We need the lining and visible edge of the wheel arch on the left of a mower's cover, 20,000 a year. Coordinates are in mm from the ground under the rear axle: x left, y to the tail, z up.

It lies against the cover's rim, which runs in side view (y, z) from (−127, 93.5) up to (−89.5, 208) and back to (119, 218.5). It is screwed from below with 4.2 mm screws into the cover at (129, −60) and (127, 70), whose bosses end 0.4 above the rim line, and into the bumper at (152, −129), underside z = 123.

The wheel is 205 across, centred at y = 0, z = 102.5, from x = 151 to 201. The cover and this part float 8 mm against it in every level direction and dip by 1 mm. Stay within x = 210. Expect sun, mud and brushing twigs.

Over the wheel there is little height. The rim line is at z = 212.5 above the axle and the lugs reach 205. The lining is 3 mm thick there, and only its outer edge is thickened to 4.5 mm, over a width of 3 mm. That leaves 3 mm at rest, enough for the 1 mm dip when the cover floats. The thick edge also stiffens the arch against twigs.

The trim is widest at its foot, x = 195, where it shields the front of the wheel. It narrows to 172 at the top of the arch and to 149 at the rear. The foot's outer corner is bevelled in steps.

Inside, the lip under the cover is cut back to two tabs, one at each screw, each with a round pad that meets its boss. A third tab reaches under the bumper. ASA, injection moulded, stands the sun and flexes a little when knocked.

The part in FreeCAD (millimetres):

```python
"""Left arch trim."""

import FreeCAD as App
import Part
from FreeCAD import Vector

WALL = 3
CLEAR_D = 4.5
RIDGE_Y = -22
HEIGHT = 259
HAUNCH_Y = 119
HAUNCH_Z = 222.5
SEAM_Z = 126
ARCH_FOOT_Y, ARCH_TOP_Y, ARCH_TOP_Z, TAIL_RIM = -127, -89.5, 208, 4
BAND_Z = 93.5
TRIM_FOOT_X, TRIM_TOP_X, TRIM_END_X, TRIM_RIM = 197, 172, 149, 4.5
TRIM_SCREWS, TRIM_FOOT_SCREW = [(129, -60), (127, 70)], (152, -129)


def inset(points, by):
    """An anticlockwise run of points, moved inward."""
    p = [Vector(x, y, 0) for x, y in points]
    ways = [(b - a).normalize() for a, b in zip(p, p[1:] + p[:1])]
    before = [ways[-1], *ways[:-1]]
    moved = [q + Vector(-a.y - b.y, a.x + b.x, 0) * (by / (1 + a.dot(b))) for q, a, b in zip(p, before, ways)]
    return [(q.x, q.y) for q in moved]


def prism(points, along):
    return Part.Face(Part.makePolygon([*points, points[0]])).extrude(along)


def across(profile, x0=-260, x1=260):
    """A side profile of (y, z) points, extruded from x0 to x1."""
    return prism([Vector(x0, y, z) for y, z in profile], Vector(x1 - x0, 0, 0))


DECK_FALL = (HEIGHT - HAUNCH_Z) / (HAUNCH_Y - RIDGE_Y)


def deck_z(y):
    return HEIGHT - DECK_FALL * (y - RIDGE_Y)


def arch_y(z):
    return ARCH_FOOT_Y + (ARCH_TOP_Y - ARCH_FOOT_Y) * (z - BAND_Z) / (ARCH_TOP_Z - BAND_Z)


def lip_z(y):
    return ARCH_TOP_Z + (HAUNCH_Z - TAIL_RIM - ARCH_TOP_Z) * (y - ARCH_TOP_Y) / (HAUNCH_Y - ARCH_TOP_Y)


def arch(inward=0):
    """Side profile of the room under the cover's rim: wheel arch and tail."""
    return inset([(arch_y(30), 30), (260, 30), (260, deck_z(260) - TAIL_RIM), (HAUNCH_Y, lip_z(HAUNCH_Y)), (ARCH_TOP_Y, ARCH_TOP_Z)], inward)


FLANGE_Z = SEAM_Z - WALL
TRIM_INNER_X, TRIM_LINER_X, TRIM_TAB_Z = 160, 146, FLANGE_Z - WALL
TRIM_FOOT = [(TRIM_FOOT_X - 10, BAND_Z), (TRIM_FOOT_X - 4.5, BAND_Z + 2.5), (TRIM_FOOT_X - 1, BAND_Z + 9)]
TRIM_NORMAL = Vector(TRIM_END_X - TRIM_TOP_X, HAUNCH_Y - ARCH_TOP_Y, lip_z(HAUNCH_Y) - ARCH_TOP_Z).cross(
    Vector(TRIM_TOP_X - TRIM_FOOT_X, ARCH_TOP_Y - ARCH_FOOT_Y, ARCH_TOP_Z - BAND_Z))
TRIM_FACE = App.Placement(Vector(TRIM_TOP_X, ARCH_TOP_Y, ARCH_TOP_Z), App.Rotation(Vector(0, 0, 1), TRIM_NORMAL))


def trim_block(inward):
    """The room under the rim, set in from the arch and from the trim's outer face."""
    behind = Part.makeBox(1000, 1000, 500, Vector(-500, -500, -500 - inward))
    behind.Placement = TRIM_FACE.multiply(behind.Placement)
    return across(arch(inward), 100, 220).common(behind)


def make_left_arch_trim():
    trim = trim_block(0).cut(across(arch(TRIM_RIM))).cut(trim_block(WALL))

    # seen from the front: bevelled foot, liner and the lip under the cover's rim
    front = [(TRIM_INNER_X, BAND_Z), *TRIM_FOOT, (TRIM_FOOT_X, 230), (120, 230), (120, 203), (142.5, 203), (TRIM_LINER_X, TRIM_TAB_Z), (TRIM_INNER_X - 0.5, TRIM_TAB_Z)]
    trim = trim.common(prism([Vector(x, -150, z) for x, z in front], Vector(0, 150 + HAUNCH_Y - 1, 0)))
    for y0, y1 in ((-150, TRIM_SCREWS[0][1] - 8), (TRIM_SCREWS[0][1] + 8, TRIM_SCREWS[1][1] - 8), (TRIM_SCREWS[1][1] + 8, 150)):
        trim = trim.cut(Part.makeBox(31, y1 - y0, 30, Vector(110, y0, 200)))

    # tabs
    x, y = TRIM_FOOT_SCREW
    tab = Part.makeBox(12, 18.5, WALL, Vector(x + 0.5 - 12 / 2, y + 3.5 - 18.5 / 2, TRIM_TAB_Z))
    tab = tab.makeFillet(1, [e for e in tab.Edges if e.BoundBox.ZLength > 1])
    trim = trim.fuse(tab)
    trim = trim.cut(Part.makeCylinder(CLEAR_D / 2, WALL, Vector(x, y, TRIM_TAB_Z)))
    for x, y in TRIM_SCREWS:
        z = lip_z(y)
        trim = trim.fuse(Part.makeCylinder(10 / 2, WALL + 0.8, Vector(x, y, z - WALL - 0.4)))
        trim = trim.cut(Part.makeCylinder(CLEAR_D / 2, 6, Vector(x, y, z - 5)))
    return trim.removeSplitter()


result = make_left_arch_trim()
Part.show(result)
```
